An axial impeller, 69.6 mm across its blades, lifts 15 m³/h of pool water with fine sand from a tub to an outlet in the lid. It needs a duct round it that also carries the outlet grid. Heights count from the strap that the duct stands on, along the impeller's axis: the 26 mm hub turns between 20.4 and 40.4 mm, the grid sits at 64.4 mm. The strap offers screw holes 50 mm to the left and right of the axis, for 4.2 mm screws. The grid has a spigot 71.6 mm in diameter, 4 mm long, and one 4.2 mm screw, 45 mm behind the axis. Water comes in from all sides below. Loads are slight; 20,000 a year are needed.

Slight loads and constant water suit plain polypropylene, moulded in one piece and drawn upward.

The duct has a 72 mm bore at the top, where the grid's spigot enters, and widens by 0.6° a side toward the bottom. That leaves about 1.5 mm round the blades, enough for sand to pass without jamming. The wall is 2.4 mm.

The mouth stands 16.4 mm above the strap and flares by 1.5 mm. The ring of water under it is 2π × 38 × 16.4 = 3,900 mm², more than the 3,600 mm² between hub and bore, so the inlet doesn't choke the pump.

Two hollow legs carry it, each tied to the duct by a rib. Their screws go down inside them, through 9 mm wells, and seat on 3 mm floors. A boss at the rear, joined to the duct by another rib, takes the grid's screw, and is cored from below so that it doesn't sink.

CAD program (FreeCAD, mm):

```python
"""Flow guide. The impeller's axis is z and the rear is +y. The top of the strap, from which the brief counts heights, lies at z = LEG_Z = 161.61."""

import math
import FreeCAD as App
import Part
from FreeCAD import Vector

DRAFT = 1
FINE_DRAFT = 0.6  # bores, ribs and deep walls
PILOT, CLEAR, BOSS_D = 3.3, 4.6, 9  # for 4.2 thread-forming screws
BOX_T = 3
ROOF_Z = 143
SEAL_W = 7
SEAT_L = 2 * SEAL_W + 0.4
ROOF_TOP = ROOF_Z + BOX_T
DUCT_D, DUCT_Z0, DUCT_Z1, DUCT_T = 72, 178, 226, 2.4
STRAP_Z = ROOF_TOP + SEAT_L
STRAP_T = 1.21
LEG_R, LEG_ANGLES, LEG_Z = 50, (0, 180), STRAP_Z + STRAP_T
GRID_SCREW_R = 45
CENTRE = (0, 0)


def slope(degrees):
    return math.tan(math.radians(degrees))


def rect(u0, u1, v0, v1, z, grow=0):
    """A closed rectangular wire at height z, moved outward by grow."""
    u0, u1, v0, v1 = u0 - grow, u1 + grow, v0 - grow, v1 + grow
    return Part.makePolygon([Vector(u0, v0, z), Vector(u1, v0, z), Vector(u1, v1, z), Vector(u0, v1, z), Vector(u0, v0, z)])


def prism(u0, u1, v0, v1, start, end, draft, grow=0):
    """A rectangle carried from start to end along z; draft narrows it on the way."""
    foot = rect(u0, u1, v0, v1, start, grow)
    head = rect(u0, u1, v0, v1, end, grow - abs(end - start) * slope(draft))
    return Part.makeLoft([foot, head], True, True)


def post(at, d, start, end, draft=FINE_DRAFT):
    """A boss or hole of diameter d at start; draft narrows it toward end."""
    foot = Vector(at[0], at[1], start)
    axis = Vector(0, 0, math.copysign(1, end - start))
    height = abs(end - start)
    if draft:
        return Part.makeCone(d / 2, d / 2 - height * slope(draft), height, foot, axis)
    return Part.makeCylinder(d / 2, height, foot, axis)


r, tall = DUCT_D / 2, DUCT_Z1 - DUCT_Z0
lean = tall * slope(FINE_DRAFT)

guide = post(CENTRE, DUCT_D + 2 * DUCT_T + 2 * lean, DUCT_Z0, DUCT_Z1)
solids, holes = [], []
for a in LEG_ANGLES:
    at = (LEG_R * math.cos(math.radians(a)), LEG_R * math.sin(math.radians(a)))
    solids += [post(at, 14.6, DUCT_Z0, end, DRAFT) for end in (LEG_Z, DUCT_Z0 + 14)]
    rib = prism(r, LEG_R - 5, -1.3, 1.3, DUCT_Z0, DUCT_Z0 + 14, DRAFT)
    solids.append(rib.rotated(Vector(0, 0, 0), Vector(0, 0, 1), a))
    holes += [post(at, 9, LEG_Z + 3, DUCT_Z1, -DRAFT), post(at, CLEAR, LEG_Z, LEG_Z + 4, 0)]
solids.append(post((0, GRID_SCREW_R), BOSS_D, DUCT_Z1, DUCT_Z0, -FINE_DRAFT))
solids.append(prism(-1.4, 1.4, r, GRID_SCREW_R - 3, DUCT_Z0, DUCT_Z1, FINE_DRAFT, 0.3))
holes += [post((0, GRID_SCREW_R), PILOT, DUCT_Z1, DUCT_Z1 - 13), post((0, GRID_SCREW_R), 5.4, DUCT_Z0, DUCT_Z1 - 15)]

profile = [(0, DUCT_Z0), (r + lean + 1.5, DUCT_Z0), (r + lean - 0.03, DUCT_Z0 + 3), (r, DUCT_Z1), (0, DUCT_Z1), (0, DUCT_Z0)]
section = Part.Face(Part.makePolygon([Vector(x, 0, z) for x, z in profile]))
bore = section.revolve(Vector(0, 0, 0), Vector(0, 0, 1), 360)

guide = guide.multiFuse(solids).removeSplitter()
for tool in holes + [bore]:
    guide = guide.cut(tool)

result = guide.removeSplitter()
Part.show(result)
```
